This is the right side of a carriage's housing. The carriage slides left and right on a beam, which passes through the housing. Datums: the ram's axis, and the deck as zero height.

What stands still: the beam's front face, 205 mm behind the axis, and its top at −50 mm; a tray under the beam, whose lip begins 165 mm back and reaches up to −360 mm; a canopy, from 440 mm back. Nothing may touch these.

What moves along: front panel and floor, 132 mm forward and at −412 mm. The front is ±132.5 mm wide up to 20 mm high, and ±121.5 mm from 60 mm up. A roof lies at 72 mm, from 230 to 433 mm back. A tower, ±120 mm wide, begins at 200 mm. Three M5 stand-offs end 133 mm to the right: 165.5 mm back at −278 and −78 mm, and 355 mm back at −10.5 mm.

It carries only itself. Black, 40 a year.

The outline follows what stands still. In front of the beam the sheet reaches down to the floor at −412 mm. It steps up over the tray's lip with 4 mm to spare, and passes the beam's face and top with 6 mm. Over the beam it runs back to 433 mm, 7 mm short of the canopy.

The housing narrows upwards, so two slight bends between 20 and 60 mm bring the side in from 135 to 124 mm. The upper part rises to 219 mm and overlaps the tower's lower end with 2 mm of air.

I cut it from 2 mm 5052 by laser, fold it and powder-coat it black. It weighs about 1.3 kg. Three 6 mm holes meet the stand-offs.

All three fixings lie behind the axis, so the front edge hangs free almost 300 mm ahead of them. The two bends run from front to back and stiffen the sheet there. If the edge still hums, it needs a fixing to the front panel.

The part in FreeCAD (millimetres):

```python
"""Right carriage cover."""

import math
import FreeCAD as App
import Part
from FreeCAD import Vector

PAD_SEAT = 50
BEAM_D = 180
BEAM_H = 256
TRAY_Z, TRAY_FRONT, TRAY_LIP = -215, -130, 33  # from the beam's axis
SLEEVE_HALF = 118
DECK = BEAM_H / 2 + PAD_SEAT
RAM_Y = -295
CASE_HALF, CASE_FRONT, CASE_BOTTOM, CASE_SHOULDER, CASE_ROOF, CASE_REAR = 135, -132, -412, (20, 60), 72, 433
COLLAR_HALF, COLLAR_REAR, COLLAR_TOP = 124, 230, 219
SHEET = 2
BEND_R = 3


def outline(points, radii):
    """A face through points, rounded where the radius is not 0."""
    runs = []
    for i, (p, radius) in enumerate(zip(points, radii)):
        if not radius:
            runs.append((p, None, p))
            continue
        a = (points[i - 1] - p).normalize()
        b = (points[(i + 1) % len(points)] - p).normalize()
        half = a.getAngle(b) / 2
        reach = radius / math.tan(half)
        middle = p + (a + b).normalize() * (radius / math.sin(half) - radius)
        runs.append((p + a * reach, middle, p + b * reach))
    edges = []
    for (start, middle, end), following in zip(runs, runs[1:] + runs[:1]):
        if middle is not None:
            edges.append(Part.Arc(start, middle, end).toShape())
        if (following[0] - end).Length > 1e-6:
            edges.append(Part.LineSegment(end, following[0]).toShape())
    return Part.Face(Part.Wire(edges))


def strip(*path, t=SHEET):
    """The section of a bent sheet, which lies to the left of path."""
    points, near, far = [Vector(u, v, 0) for u, v in path], [], []
    ways = [(b - a).normalize() for a, b in zip(points, points[1:])]
    for i, p in enumerate(points):
        a, b = ways[max(i - 1, 0)], ways[min(i, len(ways) - 1)]
        q = p + Vector(-a.y - b.y, a.x + b.x, 0) * (t / (1 + a.dot(b)))
        r = BEND_R
        radii = (0, 0) if i in (0, len(ways)) else (r + t, r) if a.cross(b).z > 0 else (r, r + t)
        near.append((p.x, p.y, radii[0]))
        far.append((q.x, q.y, radii[1]))
    return near + far[::-1]


def prism(along, span, corners):
    """Extrudes a section (y, z) or (x, z) over span on the axis x or y. Corners are (u, v), or (u, v, radius) where they are rounded."""
    low, high = span
    if along == "x":
        points, way = [Vector(low, c[0], c[1]) for c in corners], Vector(high - low, 0, 0)
    else:
        points, way = [Vector(c[0], low, c[1]) for c in corners], Vector(0, high - low, 0)
    radii = [c[2] if len(c) > 2 else 0 for c in corners]
    return outline(points, radii).extrude(way)


CASE_STANDOFFS = [(-129.5, -100), (-129.5, 100), (60, 167.5)]


def standoff_holes(standoffs, length):
    return [Part.makeCylinder(6 / 2, SHEET, Vector(SLEEVE_HALF + length, y - RAM_Y, z - DECK), Vector(1, 0, 0)) for y, z in standoffs]


beam_face, beam_top = -RAM_Y - BEAM_D / 2, BEAM_H / 2 - DECK
lip_y, lip_z = TRAY_FRONT - RAM_Y, TRAY_Z + TRAY_LIP - DECK
path = [(CASE_HALF, CASE_BOTTOM), (CASE_HALF, CASE_SHOULDER[0]), (COLLAR_HALF, CASE_SHOULDER[1]), (COLLAR_HALF, COLLAR_TOP)]

part = prism("y", (CASE_FRONT, CASE_REAR), strip(*path))
part = part.common(prism("x", (0, 200), [
    (CASE_FRONT - 1, CASE_BOTTOM - 1),
    (lip_y - 4, CASE_BOTTOM - 1),
    (lip_y - 4, lip_z + 4, 3),
    (beam_face - 6, lip_z + 4, 3),
    (beam_face - 6, beam_top + 6, 5),
    (CASE_REAR + 1, beam_top + 6),
    (CASE_REAR + 1, CASE_ROOF),
    (COLLAR_REAR, CASE_ROOF, 3),
    (COLLAR_REAR, COLLAR_TOP + 1),
    (CASE_FRONT - 1, COLLAR_TOP + 1),
]))
part = part.cut(standoff_holes(CASE_STANDOFFS, 15))

result = part
Part.show(result)
```
